A reel of thread stands on a sewing machine's arm and turns as the thread is drawn off with about 2 N. Design the pin it turns on: reels have a 6 mm bore and are up to 40 mm tall, and the pin is fixed in a 4.00 mm reamed hole, 6 mm deep, in a flat iron seat on which the reel rests. Allow for a knock of 20 N at the top. It is always in view indoors, and 1,000 are made a year.

A 5 mm pin gives the 6 mm reel bore 1 mm of play, so the reel turns freely even if its bore is rough. It stands 36 mm above the seat, which guides a 40 mm reel over most of its height and leaves the reel's rim free to grasp. The top is rounded by 2 mm so that the bore finds it easily.

The foot steps down to 4.01 mm and is pressed in 5 mm deep, with the step resting on the seat to keep the pin upright. A 20 N knock at the top gives 20 x 36 / (0.098 x 4³) = 115 N/mm² at the step, well within free-cutting steel. It is turned from bar and nickel plated. The interference is only 0.01 mm, to spare the iron, so the hole must be held closely.

The part in CadQuery (millimetres):

```python
"""Spool pin."""

import cadquery as cq

SNUG = 0.01

# 5 mm, for spools with a bore of 6
pin = (
    cq.Workplane("XZ")
    .moveTo(0, -5)
    .lineTo((4 + SNUG) / 2 - 0.3, -5)
    .lineTo((4 + SNUG) / 2, -5 + 0.3)
    .lineTo((4 + SNUG) / 2, 0)
    .lineTo(5 / 2, 0)
    .lineTo(5 / 2, 36 - 2)
    .tangentArcPoint((5 / 2 - 2, 36), relative=False)
    .lineTo(0, 36)
    .close()
    .revolve(360, (0, 0, 0), (0, 1, 0))
)

result = pin
```
